- Half of a gearmotor's housing. It carries gear pins, can motor and output, and is pinned into an 8 mm building system.
- Datum: output axis; joint plane z = 0, this half below.
- Output drum: 21.4 mm diameter, z = -4.9 to -7.2, then a 23.8 mm flange.
- Steel gear pins 2 x 20 mm at (19.1, 1.7), (33.7, 4.2), (48.9, 11.3), (59.3, 26.1); feet at z = -10, -10, -10, -6.5; gears end at z = -2.9, -7.2, -7.2, -3.
- Can: 24 mm diameter, axis (77, 23), rear z = -15.5, with a 7 mm wide terminal block at its +y edge.
- Socket: 15 x 13.2 x 12.4 mm, mouth at (105.4, 26), facing +x.
- Other half: 2 mm dowels at (8.6, -9.2), (89.8, 41); takes the threads of four 2.2 x 9.5 mm screws.
- System pins: 4.9 mm holes centred at z = -8; x = 64, 72, 80 at y = 48 and 72, 80, 88 at y = 0.
- 0.4 N m at stall; 40,000 yearly.

Everything goes into this half along z, so one core and one cavity can form it, with no side cores. I mould it in ABS with 1.5 mm walls. The socket's opening is split at the joint plane for the same reason.

The output drum runs directly in the shell, in a drafted bore of about 21.7 mm, so with about 0.3 mm of play. At this slow speed a separate bearing would only add cost.

The gear pins are pressed into 1.98 mm bores in bosses that end 0.2 mm short of the gears and serve as thrust faces. A ring of 23.92 mm grips the can's rear, and a notch in it for the terminal block keeps the can from turning. Two ribs behind the socket take the push of the plug. Their outer parts end at z = -14, just inside the sloping end wall. Run down to z = -16.4, they would break through it and stand up to 0.7 mm proud outside, with their draft against the cavity's draw; below z = -14 the ribs' inner parts join the wall anyway.

The near dowel gets a round hole and the far one a slot pointing at it, so a small difference in shrinkage between the halves doesn't bind them. The screw heads sit deep in wells, 3.5 mm from the joint, which leaves 6 mm of thread for the other half.

The part in CadQuery (millimetres):

```python
"""Large motor base."""

import math
import cadquery as cq

PITCH = 8
BEAM_THICK = 7.8
HOLE, RECESS, RECESS_DEPTH = 4.9, 6.2, 0.8  # the kit's pin hole, with a recess for the pin's collar or beads
DRAFT = 0.6
WALL = 1.5
END_PLAY = 0.2
WIRED_SOCKET = (15, 13.2, 12.4)
PORT_WINDOW = (10.8, 11.4)
HUB = 23.8
HUB_CHEEK = 7
HUB_JOURNAL = 21.4
HUB_BACK = PITCH - BEAM_THICK / 2 + RECESS_DEPTH  # a pin's beads open behind this face of the hub
HUB_FLOOR = HUB_BACK - 1.2  # of the hub's bore in each shell
NECK_HALF, BULGE_HALF, TAIL_HALF = 11.8, 18.2, 7.8
NECK = [(-1, -11.6), (52, -11.9), (68, 4), (93, 4), (93, 44), (50, 44), (22, 15), (13, 15), (-1, 11.6)]
BULGE = [(57, 4.6), (89, 4.6), (92.6, 8.2), (92.6, 39.6), (89, 43.2), (68, 43.2), (53, 32), (53, 8.6)]
LARGE_SOCKET = (105.4, 26)  # the middle of the socket's mouth
TAIL = [(x, LARGE_SOCKET[1] + y) for x, y in ((88, -14), (107, -14), (107, 14), (88, 14))]
COVER_DIMPLE = (60.5, 28)
LARGE_LUGS = [((64, 48), (80, 48)), ((72, 0), (88, 0))]
LARGE_SCREWS = [(46, -7.4), (34, 20.4)] + [(100, LARGE_SOCKET[1] + y) for y in (-10.1, 10.1)]
LARGE_DOWELS, DOWEL, DOWEL_LENGTH, DOWEL_SLOT = [(8.6, -9.2), (89.8, 41)], 2, 3, 2.5  # set the lid on the base, beside the hub and behind the can
SCREW_SEAT, SCREW_WELL, SCREW_CLEAR = 3.5, 4.7, 2.5
OUTPUT_TEETH, IDLER_TEETH = 22, 26
THIRD_TEETH, SECOND_TEETH, FIRST_TEETH, MOTOR_TEETH = (29, 11), (44, 13), (57, 16), 15  # wheel, pinion
TRAIN = [(0.8, OUTPUT_TEETH, IDLER_TEETH, 5), (0.8, IDLER_TEETH, THIRD_TEETH[1], 10), (0.8, THIRD_TEETH[0], SECOND_TEETH[1], 25),
         (0.6, SECOND_TEETH[0], FIRST_TEETH[1], 55), (0.5, FIRST_TEETH[0], MOTOR_TEETH, -10)]
GEAR_SPANS = [(-2.9, 2.9), (-7.2, 2.9), (-7.2, 6.4), (-3, 9.8)]  # idler, third, second and first gear along their pins
GEAR_PIN = 2
GEAR_PIN_FEET = [-10, -10, -10, -6.5]
LARGE_CAN, LARGE_CAN_LENGTH, LARGE_CAN_TOP = 24, 21, 5.5
CAN_TERMINALS = (7, 3.5, 2.4)


def polar(radius, degrees):
    return (radius * math.cos(math.radians(degrees)), radius * math.sin(math.radians(degrees)))


def lean(height):
    """How far a drafted wall moves over that height."""
    return height * math.tan(math.radians(DRAFT))


def turned(profile):
    """A solid of revolution about z, from (radius, z) corners."""
    return cq.Workplane("XZ").polyline(profile).close().revolve(360, (0, 0, 0), (0, 1, 0))


def post(diameter, root, tip):
    """A drafted round post or core pin on the z axis, which has that diameter at its tip."""
    return turned([(0, root), (diameter / 2 + lean(abs(tip - root)), root), (diameter / 2, tip), (0, tip)])


def prism(origin, wide, high, radius, amount, taper, x_dir=(1, 0, 0)):
    """A drafted rectangle or slot that stands on a level plane."""
    sections = []
    for height in (0, amount):
        less = abs(height) * math.tan(math.radians(taper))
        section = cq.Sketch().rect(wide - 2 * less, high - 2 * less)
        if radius:
            section = section.vertices().fillet(radius - less)
        sections.append(section.moved(cq.Location(cq.Vector(0, 0, height))))
    return cq.Workplane(cq.Plane(origin, x_dir, (0, 0, 1))).placeSketch(*sections).loft(ruled=True)


def train_centres():
    """The axes of the idler, the third, second and first gear, and the can motor."""
    centres, at = [], cq.Vector(0, 0, 0)
    for module, slow, fast, direction in TRAIN:
        at = at + cq.Vector(*polar(module * (slow + fast) / 2, direction))
        centres.append(at)
    return centres


def outline(corners, inset=0.0, height=0.0):
    wire = cq.Wire.makePolygon([cq.Vector(x, y, height) for x, y in corners], close=True)
    if inset:
        wire = wire.offset2D(-inset, "intersection")[0]
    return wire.fillet2D(1, wire.Vertices())


def drafted(wire, amount):
    return cq.Workplane("XY").add(wire).toPending().extrude(amount, taper=DRAFT)


def large_motor_room():
    """The inside of the half shell above z = 0."""
    room = (
        drafted(outline(NECK, WALL), NECK_HALF - WALL)
        .union(post(HUB - 0.2 - 2 * WALL, 0, HUB_CHEEK - WALL))
        .cut(post(HUB + 2 * WALL + 0.6, NECK_HALF, HUB_CHEEK - WALL))
        .union(cq.Solid.makeLoft([outline(BULGE, WALL, NECK_HALF - WALL), outline(BULGE, WALL + 1.6, BULGE_HALF - WALL)], True))
        .union(drafted(outline(TAIL, WALL), TAIL_HALF - WALL))
    )
    for at in LARGE_DOWELS:
        room = room.cut(post(4.4, BULGE_HALF, 0).translate(cq.Vector(*at)))
    return room


def large_port_window():
    return prism((TAIL[1][0] - 1.5, LARGE_SOCKET[1], 0), 4, PORT_WINDOW[0], 0, PORT_WINDOW[1] / 2, 4)


def lug_bore():
    """A pin hole through a half shell's lug."""
    floor = NECK_HALF - RECESS_DEPTH + 0.1
    return turned([(0, 0), (2.9, 0), (2.84, 4.9), (HOLE / 2, 4.9), (HOLE / 2 + 0.07, floor), (RECESS / 2 - 0.02, floor), (RECESS / 2, NECK_HALF), (0, NECK_HALF)])


LUG_HOLES = [(x, a[1]) for a, b in LARGE_LUGS for x in range(a[0], b[0] + 1, PITCH)]


def make_large_motor_base():
    """The half shell that takes the screws' heads, the gear pins and the can motor."""
    *gears, can = train_centres()
    roof = BULGE_HALF - WALL
    shell = drafted(outline(NECK), NECK_HALF).union(post(HUB, 0, HUB_CHEEK))
    for a, b in LARGE_LUGS:
        lug = cq.Sketch().rect(b[0] - a[0] + BEAM_THICK, BEAM_THICK + 1).vertices().fillet(3.2)
        middle = cq.Vector((a[0] + b[0]) / 2, a[1] - math.copysign(0.5, a[1] - 1), 0)
        shell = shell.union(cq.Workplane("XY").placeSketch(lug).extrude(NECK_HALF, taper=DRAFT).translate(middle))
    shell = shell.cut(post(HUB + 0.6, NECK_HALF + 1, HUB_CHEEK))
    horns = (  # blunts the neck's two horns beside the hub
        cq.Workplane("XY", origin=(0, 0, HUB_CHEEK))
        .polyline([(-5, -14), (7.2, -14), (4.6, 14), (-5, 14)])
        .close()
        .extrude(NECK_HALF - HUB_CHEEK, taper=-DRAFT)
    )
    shell = (
        shell.cut(horns)
        .union(cq.Solid.makeLoft([outline(BULGE, 0, NECK_HALF), outline(BULGE, 1.9, BULGE_HALF)], True))
        .union(drafted(outline(TAIL), TAIL_HALF))
        .cut(large_motor_room())
    )
    for i in range(-2, 3):  # cooling-fin pattern on the side cover
        shell = shell.cut(prism((78, 27 + 3.4 * i, BULGE_HALF), 18, 1.3, 0, -0.4, 10))
    seam = (  # the seam round the cover's face
        cq.Workplane("XY")
        .add(outline(BULGE, 3.6, BULGE_HALF))
        .add(outline(BULGE, 4.4, BULGE_HALF))
        .toPending()
        .extrude(-0.4)
    )
    shell = shell.cut(seam).cut(post(3, BULGE_HALF + 0.1, BULGE_HALF - 0.4).translate(cq.Vector(*COVER_DIMPLE)))
    for at in LUG_HOLES:
        shell = shell.cut(lug_bore().translate(cq.Vector(*at)))
    shell = shell.cut(post(HUB_JOURNAL + 0.22, HUB_CHEEK + 0.1, HUB_FLOOR))  # plain bearing of the hub, and room for the tips of pins in it

    # a round hole for the near dowel, and a slot for the far one, which takes up the shells' different shrinkage
    near, far = (cq.Vector(*at) for at in LARGE_DOWELS)
    shell = shell.cut(post(DOWEL, 0, DOWEL_LENGTH + 0.5).translate(near))
    shell = shell.cut(prism(far + cq.Vector(0, 0, DOWEL_LENGTH + 0.5), DOWEL_SLOT, DOWEL, DOWEL / 2 - 0.2, -DOWEL_LENGTH - 0.5, -DRAFT, x_dir=far - near))

    for at, span, foot in zip(gears, GEAR_SPANS, GEAR_PIN_FEET):  # seats of the gear pins, which are pressed into the base
        tip, root = END_PLAY - span[0], roof if at.x > BULGE[-1][0] else NECK_HALF - WALL
        bore, depth = GEAR_PIN - 0.02, -foot
        shell = shell.union(post(4.2, root + 0.5, tip).translate(at))
        shell = shell.cut(turned([(0, tip), (bore / 2 + 0.2, tip), (bore / 2, tip + 0.3), (bore / 2, depth), (0, depth)]).translate(at))
    for x, y in LARGE_SCREWS:
        top = TAIL_HALF if x > NECK[3][0] else NECK_HALF
        at = cq.Vector(x, y, 0)
        shell = (
            shell.union(post(6.8, top - 0.5, 0).translate(at))
            .cut(post(SCREW_WELL, top, SCREW_SEAT).translate(at))
            .cut(post(SCREW_CLEAR, 0, SCREW_SEAT).translate(at))
        )
    for y in (-5.5, 5.5):  # two ribs on the end wall take the push on the socket
        back = (LARGE_SOCKET[0] - WIRED_SOCKET[0] - 0.1, LARGE_SOCKET[1] + y)
        shell = shell.union(prism((back[0] - 0.65, back[1], 3), 1.3, 3, 0, roof - 2.5, -DRAFT))
        shell = shell.union(prism((back[0] + 0.5, back[1], TAIL_HALF - WALL), 2, 3, 0, roof - TAIL_HALF - 1.2, -DRAFT))  # ends inside the sloping end wall
    shell = shell.cut(large_port_window())

    # the can is pressed into this ring, and its terminal block lies in the notch
    seat, bore = LARGE_CAN_LENGTH - LARGE_CAN_TOP, LARGE_CAN / 2 - 0.04
    ring = turned([(bore - 1.5, roof + 0.5), (bore - 1.4, seat), (bore, seat), (bore, seat - 2.4), (bore + 0.3, seat - 2.8), (bore + 1.2, seat - 2.8), (bore + 1.3, roof + 0.5)])
    notch = prism((0, bore, seat), CAN_TERMINALS[0] + 0.2, 4, 0, -3, -2)
    shell = shell.union(ring.translate(can)).cut(notch.translate(can))
    return shell.mirror("XY")


result = make_large_motor_base()
```
